- Hand knob that locks the tilt of a bench grinder. Fingers turn it to about 1 N m, often with flour on them.
- It drives an M6 x 35 hexagon-head screw (head 10 mm across flats, 4 mm high), which it must never let slip.
- Datum: the frame wall's outer face. When tight, the screw's tip is 9.2 mm inside it.
- Around the screw, a nut stands 4.3 mm out from the wall.
- A pivot screw's head, 10 mm across, stands 6.2 mm out; its centre is 14.5 mm above the knob's axis.
- Room: 35 mm around the axis, and 38 mm out from the wall.
- One full turn releases the lock.
- Quantity: 4,000 a year.

At 1 N m, a knob of 55 mm asks for about 36 N at its rim, which fingers can give. Seven rounded lobes keep the grip when floury.

It is moulded in PA6-GF30 over the screw's head. The hexagon carries the torque, with 2.5 mm of plastic under it and 3 mm over it, and 19 mm of screw stands out.

The pivot screw's head lies within the knob's circle. So the lobed cap sits on a 21 mm hub, 7 mm high. When tight, the hub's end is 9.8 mm from the wall and clears that head by 3.6 mm; the cap stays well beyond. The top is then 33 mm out.

The cap is hollow with 2.5 mm walls, and the hub is cored to within 2.5 mm of the screw's head, since thick lumps sink and cool slowly. One such lump is left: around the head the plastic is 5 to 6 mm thick, twice the walls, and can sink the cap's top. Before the mould is made, the hub must come down from 21 to 17 mm, and its core's mouth from 16 to 12 mm, which leaves 3 to 4 mm around the head. The sides taper by 4 degrees for the mould.

The part in FreeCAD (millimetres):

```python
"""Knob. A hollow lobed cap, moulded over the head of a hexagon bolt.

z = 0 is the hub's end, 9.8 mm out from the frame wall when tight; z points away from the wall.
"""

import math

import FreeCAD as App
import Part
from FreeCAD import Vector

KNOB_D, KNOB_H, KNOB_WALL, HUB_D, HUB_H, LOBES = 55, 16, 2.5, 21, 7, 7
STUD_L, STUD_OUT = 35, 19


def polar(radius, angle, z):
    return Vector(radius * math.cos(angle), radius * math.sin(angle), z)


def arc(a, b, c):
    return Part.Arc(a, b, c).toShape()


def corner_mid(centre, a, b, radius):
    return centre + ((a - centre) + (b - centre)).normalize() * radius


def knob_outline(inset, z):
    tip_r = KNOB_D / 2 - inset
    valley_r = 10.5 + inset
    corner_r = 7 - inset
    valley_at = KNOB_D / 2 + 8
    corner_at = tip_r - corner_r
    reach = valley_r + corner_r
    # angle between a valley's centre and the corner centres beside it
    spread = math.acos(
        (corner_at**2 + valley_at**2 - reach**2) / (2 * corner_at * valley_at)
    )
    half = math.pi / LOBES

    edges = []
    for i in range(LOBES):
        mid = (2 * i + 1) * half
        valley = polar(valley_at, mid, z)
        c1 = polar(corner_at, mid - spread, z)
        c2 = polar(corner_at, mid + spread, z)
        p1 = polar(tip_r, mid - spread, z)
        p2 = c1 + (valley - c1) * (corner_r / reach)
        p3 = c2 + (valley - c2) * (corner_r / reach)
        p4 = polar(tip_r, mid + spread, z)
        p5 = polar(tip_r, mid + 2 * half - spread, z)
        edges += [
            arc(p1, corner_mid(c1, p1, p2, corner_r), p2),
            arc(p2, polar(valley_at - valley_r, mid, z), p3),
            arc(p3, corner_mid(c2, p3, p4, corner_r), p4),
            arc(p4, polar(tip_r, mid + half, z), p5),
        ]
    return Part.Wire(edges)


def lobed_body(inset, h):
    draft = h * math.tan(math.radians(4))
    return Part.makeLoft(
        [knob_outline(inset, HUB_H), knob_outline(inset + draft, HUB_H + h)], True, True
    )


def make_knob_stud():
    corner = 5 / math.cos(math.pi / 6)
    points = [polar(corner, (i % 6) * math.pi / 3, 0) for i in range(7)]
    head = Part.Face(Part.makePolygon(points)).extrude(Vector(0, 0, 4))
    shank = Part.makeCylinder(3, STUD_L + 4, Vector(0, 0, -STUD_L))
    return head.fuse(shank)


def edges_at(shape, z):
    return [e for e in shape.Edges if all(abs(v.Z - z) < 0.1 for v in e.Vertexes)]


core = STUD_L - STUD_OUT - KNOB_WALL
ceiling = HUB_H + KNOB_H - KNOB_WALL

knob = lobed_body(0, KNOB_H)
knob = knob.makeFillet(3, edges_at(knob, HUB_H + KNOB_H))
knob = (
    knob.cut(lobed_body(KNOB_WALL, KNOB_H - KNOB_WALL))
    .fuse(Part.makeCone(HUB_D / 2, HUB_D / 2 + 0.4, ceiling))
    .cut(Part.makeCone(HUB_D / 2 - KNOB_WALL, HUB_D / 2 - KNOB_WALL - 0.3, core))  # cored
)
knob = knob.makeFillet(0.8, edges_at(knob, ceiling))
knob = knob.makeFillet(0.8, edges_at(knob, core))

result = knob.cut(make_knob_stud().translated(Vector(0, 0, STUD_L - STUD_OUT)))
Part.show(result)
```
